- Stays screwed on a half-inch pipe and offers a clamp face to its partner. 40,000 a year.
- Face to ISO 2852: 50.5 mm across, 2.85 mm rim, 20 degree back, groove of 1.6 mm radius on a 43.5 mm circle.
- Other end: female 1/2-14 NPT to ASME B1.20.1, with 13.6 mm effective length.
- A clamp bears on the flange's back outside 46 mm diameter, pressing with 6.5 kN or more along the axis.
- Inside: food liquids at 10 bar, -20 to 150 °C. At least 15 mm clear for flow.
- Screwed on once, with about 20 Nm from a strap wrench.
- No longer than 48 mm, no heavier than 130 g.
- Brushed in detergent, wiped with ethanol, autoclaved.

A 50.5 mm flange on a slim neck would waste more than four fifths of a bar, so at this volume I forge the blank in 304. It is then turned, grooved and threaded, and the whole polished and passivated.

The neck is 24 mm across. That keeps the part near 110 g and leaves 1.4 mm over the thread's root at the mouth: 8 MPa at 10 bar, but the taper's wedging needs a test. At 30 mm it would weigh almost 180 g. The neck is plain and round, to wipe clean and suit the strap. A 41 mm length leaves 32 mm to grip.

The thread is cut 18.5 mm deep, with full crests for 15.5 mm, and runs out into a 19 mm bore. Its last full crests leave 17.4 mm clear. A countersink to 22 mm opens the mouth beyond the thread's root, and a 1.5 mm fillet joins neck and flange.

The model, in OpenSCAD:

```openscad
// Ferrule.

$fn = 192;

FLANGE_D = 50.5;  // tri-clamp 50.5 face (ISO 2852)
RIM = 2.85;
BEVEL = 20;
GROOVE_D = 43.5;  // its gasket groove
GROOVE_R = 1.6;
FERRULE_L = 41;
NECK_D = 24;
NECK_FILLET = 1.5;
BORE_D = 19;
MOUTH_D = 22;
EDGE_BREAK = 0.3;
NPT_MAJOR = 21.22;
NPT_TAPER = 1 / 16;
NPT_L = 18.5;
NPT_D = round((NPT_MAJOR - NPT_L * NPT_TAPER) * 100) / 100;  // the thread is cut on its taper but drawn plain, at its inner end's major diameter
ARC_STEPS = 12;

// Height of the flange's conical back over its face, at radius r.
function flange_back(r) = RIM + (FLANGE_D / 2 - r) * tan(BEVEL);

// Points of the arc of radius r that rounds corner p between its neighbours a and b.
function corner_arc(a, p, b, r) =
    let (
        u = (a - p) / norm(a - p),
        v = (b - p) / norm(b - p),
        half = acos(u * v) / 2,
        centre = p + (u + v) / norm(u + v) * r / sin(half),
        start = p + u * r / tan(half) - centre,
        from = atan2(start[1], start[0]),
        sweep = sign(cross(p - a, b - p)) * (180 - 2 * half)
    )
    [for (i = [0 : ARC_STEPS])
        let (t = from + sweep * i / ARC_STEPS)
        centre + r * [cos(t), sin(t)]];

// Polygon of [point, fillet radius] corners; radius 0 keeps a corner sharp.
module filleted_polygon(corners) {
    n = len(corners);
    polygon([
        for (i = [0 : n - 1])
            let (p = corners[i][0], r = corners[i][1])
            each r == 0 ? [p]
                : corner_arc(corners[(i + n - 1) % n][0], p, corners[(i + 1) % n][0], r)
    ]);
}

mouth = FERRULE_L - (MOUTH_D - NPT_D) / 2;
thread_end = FERRULE_L - NPT_L;
root = [NECK_D / 2, flange_back(NECK_D / 2)];
rim = [FLANGE_D / 2, RIM];
lip = [NECK_D / 2, FERRULE_L];

module section() {
    difference() {
        filleted_polygon([
            [[BORE_D / 2, 0], EDGE_BREAK],
            [[FLANGE_D / 2, 0], EDGE_BREAK],
            [rim, EDGE_BREAK],
            [root, NECK_FILLET],
            [lip, EDGE_BREAK],
            [[MOUTH_D / 2, FERRULE_L], 0],
            [[NPT_D / 2, mouth], 0],
            [[NPT_D / 2, thread_end], 0],
            [[BORE_D / 2, thread_end], 0]
        ]);
        translate([GROOVE_D / 2, 0])
            circle(GROOVE_R);
    }
}

module ferrule() {
    rotate_extrude()
        section();
}

ferrule();
```
